- The flat floor of a tabletop football game, on which a 34 mm ball of 20 g rolls. Indoors.
- Datum: centre spot, on the playing surface.
- Side panels: inner faces 261 mm to each side. Goal walls: faces 411 mm to each end.
- All four have a groove 6.5 mm wide and 5 mm deep, its lower face 6 mm below the surface. In the goal walls the groove starts 100 mm from the middle, with a round end, and runs outwards.
- Between those starts is the goal, with a sill 0.5 mm below the surface.
- A cross brace touches the underside along the middle, from side to side.
- Sag under its own weight: 1 mm at most.
- One per game, 10,000 a year.

A 6 mm board fits the grooves with half a millimetre to spare, so the walls slide onto its edges without force, and it rests on the grooves' lower faces. I choose MDF with a green laminate: flat, cheap and hard enough for the ball.

With the brace under the middle, the longest span is 411 mm. A strip of 6 mm MDF that long sags about 0.3 mm under its own weight (E taken as 3,000 MPa).

The board measures 831 by 531 mm, which puts 4.5 mm into each groove and leaves 0.5 mm at the bottom for error and swelling.

At each goal there is no groove to enter, so a notch 216 mm wide and 5 mm deep takes the tongue away. The edge there ends 0.5 mm short of the goal wall, and the ball rolls across onto the lower sill. The notch's round ends clear the ends of the grooves.

CAD program (CadQuery, mm):

```python
"""Playfield."""

import cadquery as cq

WIDTH = 546
BOARD = 12  # thickness of a side panel
INNER = WIDTH - 2 * BOARD
FIELD_T = 6
GROOVE_DEPTH = 5
FIELD_TONGUE = 4.5
GOAL_X = 411
NOTCH_HALF = 108


def field_notches():
    return (
        cq.Workplane("XY")
        .pushPoints([(-(GOAL_X + FIELD_TONGUE), 0), (GOAL_X + FIELD_TONGUE, 0)])
        .slot2D(2 * NOTCH_HALF, 2 * GROOVE_DEPTH, 90)
        .extrude(-FIELD_T)
    )


field = (
    cq.Workplane("XY")
    .rect(2 * (GOAL_X + FIELD_TONGUE), INNER + 2 * FIELD_TONGUE)
    .extrude(-FIELD_T)
    .cut(field_notches())
)

result = field
```
